The idle roller of a short conveyor is tensioned by one M8 × 80 screw on each side. I need the fixed block that each screw runs in.

Datum: the roller's axis in mid-travel, at the outer face of the 3 mm stainless side wall. The axle slides 12 mm either way along the belt, in a slot. Outside the wall it carries a collar of 24 mm diameter, 16 mm long, and the screw's tip pushes this away from the conveyor's middle. The screw runs parallel to the belt, level with the axis and 10 mm out from the wall. A lock nut goes on it.

Allow 1 kN per screw for a heavy hand. Lime dust and washing water get everywhere. Quantity: 120 a year.

The block must hold a thread square to the axle and be welded to a stainless wall, so it is stainless 304 too. It is a 20 mm square, laser-cut from 12.7 mm plate. The thread is tapped after welding, so that heat and spatter can't spoil it.

The square's half width puts the hole 10 mm from the wall, exactly on the screw's line, with one edge flat on the wall for the weld. The 12.7 mm thickness gives 1.6 diameters of thread, ample for 1 kN on an M8 that is turned again and again.

It stands with its near face 42 mm from the axis. With the axle fully back, the collar reaches 24 mm, so 18 mm stays free between them. The far face is flat and takes the lock nut.

CAD program (CadQuery, mm):

```python
"""Tension lug, from the hole's centre on its near face, 42 mm from the roller's axis and 10 mm out from the wall.

z runs along the screw, toward the conveyor's middle; one of the edges along x lies on the wall.
"""

import cadquery as cq

T13 = 12.7
TENSION_LUG = 20


result = (
    cq.Workplane("XY")
    .rect(TENSION_LUG, TENSION_LUG)
    .extrude(T13)
    .edges("|Z")
    .fillet(1)
    .faces(">Z")
    .workplane()
    .hole(8)
)
```
